Design the housing that fixes the driven end of a ball screw in a palletizing robot's reach slide. The screw pushes and pulls with up to 15 kN.

The datum is the rear face of a 19 mm steel wall, on the screw's axis. The wall has an 80 mm bore and six M8 threads on a 98 mm circle, two of them on the horizontal centre line. Everything is screwed on from the rear.

The housing holds two angular contact bearings, each 25 × 62 × 15, side by side. Their rear face lies 12 mm behind the datum. A 10 mm cover on the same six screws must clamp them. Ahead of them a 38 mm locknut turns on the screw, and a belt pulley begins 34 mm ahead of the datum. Yearly need: 300.

Both thrust directions must reach the wall, and the bearings must sit true to its bore. A flanged sleeve does this. It is turned from C45 bar, then drilled for the six screws.

A 79.9 mm body centres it in the 80 mm bore, and a 116 mm flange covers the screw circle. The 62 mm seat is 29.9 mm deep for a 30 mm pair, so the cover nips the outer rings by 0.1 mm.

Forward thrust goes into a 6 mm lip and through the flange to the wall: 15,000 / (π × 62 × 6) = 13 MPa in shear. Rearward thrust goes through the cover to the screws, 2.5 kN each. The lip's 52 mm bore leaves 7 mm round the locknut.

The body ends 24 mm ahead of the datum, 10 mm short of the pulley.

The part in FreeCAD (millimetres):

```python
"""Bearing housing. The wall's rear face is z = 0; z points to the rear, and y lies level."""

import math
import FreeCAD as App
import Part
from FreeCAD import Vector


def sin(angle):
    return math.sin(math.radians(angle))


def cos(angle):
    return math.cos(math.radians(angle))


def polar(radius, angle, start=(0, 0)):
    return (start[0] + radius * cos(angle), start[1] + radius * sin(angle))


def ring(diameter, count, start=0, centre=(0, 0)):
    """The points of a bolt circle."""
    return [polar(diameter / 2, start + 360 * k / count, centre) for k in range(count)]


LEAD_IN = 0.8
SPIGOT = 0.1  # taken off a large spigot that centres a bolted housing
NIP = 0.1  # a screw's housing is faced to suit its pair of bearings, so that the cover nips them by this
CLEAR = {3: 3.4, 4: 4.5, 5: 5.5, 6: 6.6, 8: 9, 10: 11, 12: 13.5, 16: 17.5, 20: 22}
FIXED_BEARING = (25, 62, 15)
REACH_HOUSING = dict(seat=FIXED_BEARING[1], depth=2 * FIXED_BEARING[2], lip=52, floor=6, body=80, flange=116, screws=ring(98, 6, 30))
HOUSING_TOP = 12


def drilled(part, points, d):
    """Holes through the part, along z."""
    return part.cut([Part.makeCylinder(d / 2, 1000, Vector(x, y, -500)) for x, y in points])


def lathe_outline(points, c=LEAD_IN):
    """A half section in XZ from (diameter, z) corners; a third entry marks a corner that is chamfered."""
    plain, out = [Vector(p[0] / 2, 0, p[1]) for p in points], []
    for k, p in enumerate(plain):
        neighbours = (plain[k - 1], plain[(k + 1) % len(plain)])
        out += [p + (q - p).normalize() * c for q in neighbours] if len(points[k]) > 2 else [p]
    return Part.Face(Part.makePolygon(out + out[:1]))


h = REACH_HOUSING

top, floor, body = HOUSING_TOP - NIP, HOUSING_TOP - h["depth"], h["body"] - SPIGOT
outline = lathe_outline([(h["lip"], floor - h["floor"], "c"), (body, floor - h["floor"], "c"), (body, 0), (h["flange"], 0, "c"), (h["flange"], top, "c"),
                         (h["seat"], top, "c"), (h["seat"], floor), (h["lip"], floor)])
housing = outline.revolve(Vector(0, 0, 0), Vector(0, 0, 1), 360)
housing = drilled(housing, h["screws"], CLEAR[8])

result = housing
Part.show(result)
```
